A moving plate, 10 mm thick, carries a gear on each of its faces, and the two must turn as one. Design the shaft that joins them. Measure from the middle of the plate's thickness; both sides are alike.

Flanged ball bearings of 15 mm bore sit in the plate, with their inner rings from 1.1 to 6.1. A 0.5 mm shim follows, then a gear from 6.6 to 18.6, with a 14 mm bore and a 5 mm keyway. Other plates pass 22 mm away on either side.

One bearing is pressed on at the bench. The second goes on from the other side, once the shaft is in the plate. The gears must come off without a press. The torque is 2 N m, and 12 N m if the arm jams, in both directions. The total is 1,200 a year.

With only 22 mm on each side, the shaft must be short and still hold its gears. It is 41.8 mm long and ends 1.1 mm short of the passing plates.

The middle is 15.01 mm, a light press for both bearings. The ends are 13.97 mm, so the second bearing passes freely over one end before it reaches its seat, and the gears slide on and off by hand.

Each gear is driven by a 5 × 5 × 10 mm key and held by a circlip in a groove of 13.4 mm. A nut with its lock washer would need more length than the 3.4 mm left outside the gear. An end screw sunk in a 2.5 mm washer would fit, but needs a tapped hole and thread locker at each end. The keyway ends 1 mm before the groove, so the two don't meet.

A jam's 12 N m gives about 25 MPa of shear beside the keyway and about 170 MPa on the key's flanks. C45 yields above 300 MPa, so plain C45 will do. It is turned from bar, with the bearing seat and one end in the same chucking to keep them in line.

The model, in CadQuery:

```python
"""Doubler shaft. It runs in two flanged bearings, with a pinion on each end."""

import cadquery as cq

LEAD_IN = 0.5
KEYWAY = {5: (3, 2.3), 6: (3.5, 2.8), 8: (4, 3.3)}  # DIN 6885: depth in the shaft and in the hub, by width
BEARINGS = {6205: (25, 33.6, 52, 15), 2205: (25, 33.6, 52, 18), 6003: (17, 22.8, 35, 10), 6802: (15, 17.9, 24, 5), "F6802": (15, 17.9, 24, 5)}  # bore, inner ring, outside, width
BEARING_FLANGE_T = 1.1
SLIP = 0.03
TIGHT = 0.01
MIDDLE_T = 10
GEAR_W = 12
GEAR_BORE = 14
PINION_KEY = (5, 5, 10)
CLIP_GROOVE = 13.4
CLIP_SLOT = 1.1
CLIP_LAND = 1.2
DOUBLER_SHIM = (GEAR_BORE, 18, 0.5)
DOUBLER_BORE = BEARINGS[6802][0]
IDLER_GAP = MIDDLE_T / 2 + BEARING_FLANGE_T  # from the middle of the plate to the outer face of a flanged bearing
DOUBLER_GAP = IDLER_GAP + DOUBLER_SHIM[2]  # and to each gear


def turned(profile):
    """A half section of (radius, z) points, to revolve about z."""
    return cq.Workplane("XZ").polyline(profile).close()


def keyseats(places, d, key):
    """Closed keyways along z in the +x side of a shaft."""
    width, _, length = key
    return (
        cq.Workplane("YZ")
        .workplane(offset=d / 2 - KEYWAY[width][0])
        .pushPoints([(0, z) for z in places])
        .slot2D(length, width, 90)
        .extrude(d / 2)
    )


def clip_groove(z):
    return cq.Workplane("XY", origin=(0, 0, z)).circle(GEAR_BORE).circle(CLIP_GROOVE / 2).extrude(CLIP_SLOT)


def flipped(profile):
    return [(r, -z) for r, z in profile[::-1]]


def gear_seat(start, length=GEAR_W):
    r, end = (GEAR_BORE - SLIP) / 2, start + length + CLIP_SLOT + CLIP_LAND
    return [(r, start), (r, end - 0.3), (r - 0.3, end), (0, end)]


half = [((DOUBLER_BORE + TIGHT) / 2, IDLER_GAP - LEAD_IN), *gear_seat(IDLER_GAP, DOUBLER_SHIM[2] + GEAR_W)]
shaft = (
    turned(flipped(half) + half)
    .revolve(360, (0, 0, 0), (0, 1, 0))
    .cut(clip_groove(DOUBLER_GAP + GEAR_W))
    .cut(clip_groove(-DOUBLER_GAP - GEAR_W - CLIP_SLOT))
    .cut(keyseats([side * (DOUBLER_GAP + GEAR_W / 2) for side in (-1, 1)], GEAR_BORE, PINION_KEY))
)

result = shaft
```
